Upper half of a hollow roller head that rides on a curtain rod; 120,000 a year. Datum (mm): y across the rod from its middle, z from the hanger's sole.
- Lower half: a tube 21 in diameter with ball ends, walls 1.8. Its two legs fall 30° from an apex at z 83.8, each 36.3 long; the rim lies 0.5 above their centre line. The joint is permanent, and located by a 2.6 hole at y −33. A ridge on the lower half's rim, 0.6 wide and 0.35 high, can melt in a weld.
- Two rollers, 14.4 in diameter, turn on 2.5 × 26 pins, parallel to the legs and 5 below their centre lines. Each pin pushes up with 20 N, square to its leg.
- A support arm ends inside at z 71.3, y 31.8 to 35.5; a rib on its rod side, 2.3 wide, reaches y 28.8. Its tip presses toward the rod with about 105 N.
- A loose cross pin, 1.5 × 12 at y 33.6, z 68.3, must be shut in.
- Indoors, up to 50 °C, loaded for good.

Most of this piece's work is inside. The outer shell, 1.8 mm thick, continues the lower half's tube, and hands it the pins' lift, 2 × 20 × cos 30° = 35 N, and the arm's push. The weld between them carries both for good, so its creep is to be tested too. ABS suits it, since it moulds cleanly and welds ultrasonically to a lower half of the same plastic, without screws in a narrow rim.

The arm's tip brings the largest force. Two walls, 1.6 mm thick, stand in front of it, and a rib behind each wall braces it against the shell and a post. The 105 N thus does not bend a flat wall; its creep is to be tested.

Posts 7 mm wide come down over the roller pins and end in half-round beds, which hold the pins against the 20 N. Two cheeks leave the cross pin 0.2 mm at each end, so closing the head locks it in. A 2.5 mm peg at y −33 finds the lower half's hole before welding.

All of these stand along the closing direction, so the mould needs no side cores. A shallow groove runs round the rim.

The part in CadQuery (millimetres):

```python
"""Hanger top."""

from functools import cache
from math import cos, radians, sin, tan
import cadquery as cq

THIN_WALL = 1.6
RIB = 1.2
RIB_DRAFT, PIN_DRAFT = 0.6, 0.5
PLAY = 0.2
SMALL_LEAD = 0.3
HEIGHT = 166
PIN_D = 2.5
FOOT_H = 14.3
ARM_Y = (31.2, 36)
ARM_TOP_Z = 71.3
VEE, VEE_APEX_Z, VEE_LEG, VEE_BEND_R, VEE_R, VEE_WALL = 30, 83.8, 36.3, 21, 10.5, 1.8
VEE_SEAM, VEE_GROOVE = 0.5, (0.35, 0.45)  # over the centre line; the groove's width and depth
GROOVE_LIFT = 1.7  # the groove's floor is centred above the seam, which gives it draft
WINDOW, ROLLER_PIN = (8.9, 26.4), (6.9, 32.9)  # along a leg from the apex
ROLLER_DROP = 5
ROLLER_D = 14.4
VEE_MOUTH_Z = 54
VEE_PEG_Y = -33
VEE_PEG_D = 2.5
CROSS_PIN_AT = (33.6, 68.3)
CROSS_PIN_D = 1.5
CROSS_PIN_L = 12
THRUST_RIB_X, THRUST_RIB_R = 2.6, 2
SIDES = (-1, 1)


def polar(radius, angle):
    return cq.Vector(radius * cos(radians(angle)), radius * sin(radians(angle)))


def span(size, middle=0):
    return middle - size / 2, middle + size / 2


def sided(side, pair):
    return side * pair[0], side * pair[1]


def lean(height):
    return height * tan(radians(RIB_DRAFT))


def across(*corners):
    """A prism right across the head, from its side view (y, z)."""
    return cq.Workplane("YZ", origin=(-1.5 * VEE_R, 0, 0)).polyline(corners).close().extrude(3 * VEE_R)


def post(x, y, low):
    """A rectangular post. It has its size at its low end, and widens by the draft upward."""
    height = HEIGHT - low
    size = [abs(end - start) + 2 * lean(height) for start, end in (x, y)]
    return (
        cq.Workplane("XY", origin=(sum(x) / 2, sum(y) / 2, HEIGHT))
        .rect(*size)
        .extrude(-height, taper=RIB_DRAFT)
    )


def on_leg(along, below, side=1):
    """A point (y, z) of a hanger's head: along a leg from the apex, and square below its centre line."""
    at = polar(along, -VEE) + polar(below, -VEE - 90)
    return side * at.x, VEE_APEX_Z + at.y


def leg_plane(along, below, side):
    way = polar(1, -VEE)
    return cq.Plane(
        origin=(0, *on_leg(along, below, side)),
        xDir=(0, -side * way.y, way.x),
        normal=(0, side * way.x, way.y),
    )


@cache
def vee_form(inset=0):
    """A hanger's head: a bent tube with ball ends."""
    radius, start = VEE_R - inset, VEE_BEND_R * tan(radians(VEE))
    middle = polar(radius, 45)
    leg = (
        cq.Workplane("XZ")
        .moveTo(0, start)
        .lineTo(radius, start)
        .lineTo(radius, VEE_LEG)
        .threePointArc((middle.x, VEE_LEG + middle.y), (0, VEE_LEG + radius))
        .close()
        .revolve(360, (0, 0), (0, 1))
    )
    form = (
        cq.Workplane(leg_plane(start, 0, 1))
        .circle(radius)
        .revolve(2 * VEE, (-VEE_BEND_R, 0), (-VEE_BEND_R, 1))
    )
    for side in SIDES:
        form = form.union(cq.Workplane(obj=leg.val().moved(cq.Location(leg_plane(0, 0, side)))))
    return form


def under_seam(rise=0):
    """All that lies under the seam of a hanger's head."""
    (y, z), far = on_leg(VEE_LEG, 0), 2 * VEE_LEG
    z, apex = z + VEE_SEAM + rise, VEE_APEX_Z + VEE_SEAM + rise
    return (
        across((-far, 0), (far, 0), (far, z), (y, z), (0, apex), (-y, z), (-far, z))
        .edges("|X")
        .filter(lambda edge: abs(edge.Center().y) < VEE_LEG)
        .fillet(VEE_BEND_R)
    )


def under_pins():
    """All that lies under the axes of the rollers."""
    apex = (0, VEE_APEX_Z - ROLLER_DROP / cos(radians(VEE)))
    return across(on_leg(2 * VEE_LEG, ROLLER_DROP, -1), on_leg(2 * VEE_LEG, ROLLER_DROP), apex)


PIN_STOPS_Y = on_leg(ROLLER_PIN[0], ROLLER_DROP + PIN_D / 2)[0], on_leg(ROLLER_PIN[1], ROLLER_DROP - PIN_D / 2)[0] - 0.05
INNER_POST_Y = PIN_STOPS_Y[0] - 0.9, on_leg(WINDOW[0] + 0.15, ROLLER_DROP)[0]


def pin_bed(side):
    stops = cq.Workplane("XY", origin=(0, side * sum(PIN_STOPS_Y) / 2, HEIGHT / 2)).box(
        VEE_R, PIN_STOPS_Y[1] - PIN_STOPS_Y[0], HEIGHT
    )
    return (
        cq.Workplane(leg_plane(sum(ROLLER_PIN) / 2, ROLLER_DROP, side))
        .cylinder(2 * VEE_LEG, PIN_D / 2 + 0.02)
        .intersect(stops)
    )


def thrust_walls():
    """The arm's tip bears on two walls in a hanger's top. A rib braces each against the post, and arches over the tip."""
    low, roof, end = CROSS_PIN_AT[1] + SMALL_LEAD, ARM_TOP_Z + THRUST_RIB_R, VEE_LEG + VEE_R
    front = ARM_Y[0] + lean(low - FOOT_H)
    corner = (front + lean(roof - low), roof)
    arch = (
        across(
            (front - SMALL_LEAD, low),
            (front + lean(SMALL_LEAD), low + SMALL_LEAD),
            corner,
            (2 * end, roof),
            (2 * end, low),
        )
        .edges("|X")
        .edges(cq.selectors.NearestToPointSelector((0, *corner)))
        .fillet(THRUST_RIB_R)
    )
    walls = cq.Workplane()
    for side in SIDES:
        walls = walls.union(post(sided(side, (THRUST_RIB_X, VEE_R)), (front - THIN_WALL, front), low))
        walls = walls.union(post(span(THIN_WALL, side * THRUST_RIB_X), (PIN_STOPS_Y[1] - 1, end), low))
    return walls.cut(arch)


roller_top_y = on_leg(WINDOW[1], ROLLER_DROP - ROLLER_D / 2)[0]

top = vee_form().cut(vee_form(VEE_WALL)).cut(under_seam())

# the seam's groove
groove = under_seam(VEE_GROOVE[0]).cut(vee_form(VEE_GROOVE[1]).translate((0, 0, GROOVE_LIFT)))
top = top.cut(groove)

inside = cq.Workplane()
for side in SIDES:
    inside = inside.union(post(span(7), sided(side, INNER_POST_Y), VEE_APEX_Z - VEE_R))
    inside = inside.union(post(span(7), sided(side, (roller_top_y, PIN_STOPS_Y[1] - 0.3)), VEE_MOUTH_Z + 7))
inside = inside.cut(under_pins())

for side in SIDES:  # cheeks that keep the cross pin in
    inside = inside.union(
        post(
            sided(side, (CROSS_PIN_L / 2 + PLAY, VEE_R)),
            span(RIB + PLAY, CROSS_PIN_AT[0]),
            CROSS_PIN_AT[1] - CROSS_PIN_D / 2,
        )
    )

peg_z = on_leg(VEE_LEG, 0)[1] - 3
peg = cq.Solid.makeCone(
    VEE_PEG_D / 2,
    VEE_PEG_D / 2 + (HEIGHT - peg_z) * tan(radians(PIN_DRAFT)),
    HEIGHT - peg_z,
    cq.Vector(0, VEE_PEG_Y, peg_z),
    cq.Vector(0, 0, 1),
)
inside = (
    inside.union(cq.Workplane(obj=peg))
    .union(post(span(RIB), ARM_Y, ARM_TOP_Z + 0.05))
    .union(thrust_walls())
    .intersect(vee_form(VEE_WALL / 2))
)

top = top.union(inside)
for side in SIDES:
    top = top.cut(pin_bed(side))

result = top
```
